This part holds a loose square M8 nut behind a sheet-metal panel, so that a bolt can be driven from the front with nobody at the back. Positions are from the axis of the panel hole and the panel's rear face.

- Panel: square hole 12.3 mm, corners R1 at most, thickness 1.8 to 3.2 mm.
- Nut: 14.5 mm square, 5.5 mm thick, edges rounded 0.25 mm. It lies behind the panel, square to the hole, and must move at least 0.3 mm each way, turn no more than 10 degrees and never come out, however it tips.
- An 8 mm bolt runs through on the axis and out at the rear.
- Space: 20 x 20 mm about the axis, 10 mm deep behind the panel.
- Fitted and removed from the rear by hand, with at most 30 N.
- Loads: 150 N rearward from the entering bolt; then 17,400 N clamps whatever lies between nut and panel.
- Damp sheds; 48 h salt spray without red rust.
- 2,000,000 a year, at a cent or two each.

Fingers must bend it, yet it must spring back, and a cent or two allows only one piece. I fold it from 0.4 mm C45 strip in a progressive die, then harden, tumble, zinc plate and bake it.

Back wall and two legs bend as one U. Each leg has a shoulder, which the nut clamps to the panel, then a neck and a lip that hook round the hole's edge. The channel is 3.35 mm wide for the thickest sheet; its 1.1 mm radius and 18 degree ramp wedge on the thinnest. Shoulders slope 8 degrees, to lie flat once the bolt has drawn the legs in.

The legs are 11 mm wide at the hole's rear edge, against turning, and taper to 7 mm at the tips. Four tabs, 15.6 mm apart inside, leave the nut 0.55 mm each way. From side wall to opposite neck is 14.25 mm, so a 14.5 mm nut cannot tip out. The 9.6 mm rear hole clears the bolt anywhere in the float. Reliefs separate the tab bends from the carrier stubs.

CAD program (CadQuery, mm):

```python
"""Cage. Origin in the middle of the back wall's rear face; the hooks point to -y. One quarter, mirrored twice."""

from math import copysign, cos, radians, sin
import cadquery as cq

T = 0.4  # on the thin side, so that fingers pinch it with under 30 N and it springs back
BEND_R = 1.5 * T
CORNER_R = 0.5
BACK_H = 14.2  # flat of the back wall between the legs
BOLT_HOLE_D = 9.6  # clears the bolt in every corner of the float
LEG_W, TIP_W = 11, 7
WALL_L, LEAN = 5.3, 8
SHOULDER_L, SHOULDER_SLOPE = 1, 8
NECK_R, NECK_L, RAMP = 1.1, 1, 18
LIP_R, LIP_L = 1.4, 0.4  # the lips lie in the bolted stack, which closes them onto a thin panel
TAB_SPAN, TAB_H = 16.4, 2.4
TAB_W, TAB_GAP = 2.6, 6
STUB_SPAN, STUB_W = 17, 3.2  # ends of the carrier
TAB_ROOT, TAB_TOP = TAB_SPAN / 2 - T - BEND_R, TAB_GAP / 2 + TAB_W
RELIEF_W, RELIEF_Z = (TAB_GAP - STUB_W) / 2, (TAB_GAP + STUB_W) / 4
RELIEF_X = TAB_ROOT  # the relief ends where the tab's bend does, and leaves the spring its width beside the bolt hole
LEG = [(BEND_R + T, 90 - LEAN, WALL_L),
       (BEND_R + T, 90 + LEAN - SHOULDER_SLOPE, SHOULDER_L),
       (NECK_R, SHOULDER_SLOPE - 90 - RAMP, NECK_L),
       (LIP_R, RAMP - 90, LIP_L)]
TAPER_L = NECK_L + radians(90 - RAMP) * LIP_R + LIP_L


def leg_path(inset=0):
    """The outer face of a leg, from the middle of the back wall to the tip of the lip, as the ends of its
    flats and bends; with an inset, the same line that much further inside."""
    x, y, heading = -inset, BACK_H / 2, radians(90)
    points = [(x, 0), (x, y)]
    for radius, angle, flat in LEG:
        r = copysign(radius, angle) - inset
        turned = heading + radians(angle)
        x += r * (sin(turned) - sin(heading))
        y += r * (cos(heading) - cos(turned))
        points.append((x, y))
        heading = turned
        x += flat * cos(heading)
        y += flat * sin(heading)
        points.append((x, y))
    return points


def trace(sketch, points):
    """Draw flats and tangent bends in turn, from the first point on."""
    sketch = sketch.lineTo(*points[1])
    for bend_end, flat_end in zip(points[2::2], points[3::2]):
        sketch = sketch.tangentArcPoint(bend_end, relative=False).lineTo(*flat_end)
    return sketch


path = leg_path()
inner = leg_path(T)
leg = trace(cq.Workplane("YZ"), path).wire().val()

# Side wall, shoulder, neck and lip
outline = trace(cq.Workplane("YZ"), path).lineTo(*inner[-1])
cage = trace(outline, inner[::-1]).close().extrude(LEG_W / 2)

# The neck keeps its width at the hole's rear edge, against the bolt's torque, then tapers to the tip; the cut runs out at both ends
sections = []
for share in (step / 8 for step in range(-1, 10)):
    past_tip = (share - 1) * TAPER_L
    at = 1 + min(past_tip, 0) / leg.Length()
    along = leg.tangentAt(at)
    plane = cq.Plane(leg.positionAt(at) + along * max(past_tip, 0), xDir=(1, 0, 0), normal=along)
    sections.append(
        cq.Workplane(plane)
        .center((LEG_W - (LEG_W - TIP_W) * share) / 2 + LEG_W / 4, 0)
        .rect(LEG_W / 2, 3 * T)
        .val()
    )
cage = cage.cut(cq.Workplane(obj=cq.Solid.makeLoft(sections)))
tip_y, tip_z = path[-1]
cage = cage.edges(cq.selectors.NearestToPointSelector((TIP_W / 2, tip_y - T / 2, tip_z))).fillet(CORNER_R)

# Back wall and stub
back = (
    cq.Workplane("XZ")
    .lineTo(STUB_SPAN / 2, 0)
    .lineTo(STUB_SPAN / 2, RELIEF_Z)
    .lineTo(TAB_ROOT, RELIEF_Z)
    .lineTo(TAB_ROOT, TAB_TOP)
    .lineTo(LEG_W / 2 + CORNER_R, TAB_TOP)
    .tangentArcPoint((LEG_W / 2, TAB_TOP + CORNER_R), relative=False)
    .lineTo(LEG_W / 2, BACK_H / 2)
    .lineTo(0, BACK_H / 2)
    .close()
    .extrude(T)
)

# Retaining tab
tab = (
    cq.Workplane("XY", origin=(0, 0, RELIEF_Z))
    .moveTo(TAB_ROOT, 0)
    .radiusArc((TAB_SPAN / 2, -BEND_R - T), BEND_R + T)
    .lineTo(TAB_SPAN / 2, -TAB_H)
    .lineTo(TAB_SPAN / 2 - T, -TAB_H)
    .lineTo(TAB_SPAN / 2 - T, -BEND_R - T)
    .radiusArc((TAB_ROOT, -T), -BEND_R)
    .close()
    .extrude(TAB_TOP - RELIEF_Z)
)

# Relief between tab and stub
relief = (
    cq.Workplane("XZ")
    .center(RELIEF_X + TAB_W, RELIEF_Z)
    .slot2D(2 * TAB_W, RELIEF_W)
    .extrude(TAB_H)
)

cage = (
    cage.union(back)
    .union(tab)
    .cut(relief)
    .mirror("YZ", union=True)
    .mirror("XY", union=True)
)

# Way out for the bolt's tip
cage = cage.cut(cq.Workplane("XZ").circle(BOLT_HOLE_D / 2).extrude(STUB_SPAN, both=True))

result = cage
```
